The wiring space in our robot's foot is open underneath. We need a cover that keeps leads from hanging out and being pinched when the foot is set down on its floor plate. It carries nothing but loose leads and the push of a hand.

Take the centre of the foot's underside as datum. The foot has a round recess, 286 mm across and 7 mm deep, with a narrow ledge and four lugs at its floor. The lugs have M4 threads on a 262 mm circle, at 45° to the foot's sides. The floor plate closes flat against the underside, so nothing may stand out of the recess, screw heads included. The place is dry but dusty. The cover comes off only for work on the cables. Quantity: 300 a year.

A flat disc is enough, laser-cut from DC01 sheet and painted. It needs no tool and no bend.

The depth of the recess settles the thickness. An M4 cap screw has a head 4 mm high. With 2 mm sheet the stack is 6 mm, which leaves 1 mm free above the floor plate. With 3 mm sheet the heads would touch it.

The disc is 284 mm across, so it drops into the 286 mm recess with 1 mm all round and still rests on the ledge. Four 4.5 mm holes on the 262 mm circle take the screws.

The part in OpenSCAD (millimetres):

```openscad
// Bottom cover. z = 0 is the face that lies on the ledge, 7 mm above the foot's underside, and z points down to the floor plate.

$fn = 256;

eps = 0.5;

cover_d = 284;
cover_t = 2;

// Clearance holes for M4 screws
hole_d = 4.5;
hole_pcd = 262;
hole_n = 4;
hole_start = 45;

module ring(pcd, n, start = 0) {
    for (k = [0 : n - 1])
        rotate([0, 0, start + 360 * k / n])
            translate([pcd / 2, 0, 0])
                children();
}

difference() {
    cylinder(d = cover_d, h = cover_t);

    ring(hole_pcd, hole_n, hole_start)
        translate([0, 0, -eps])
            cylinder(d = hole_d, h = cover_t + 2 * eps, $fn = 96);
}
```
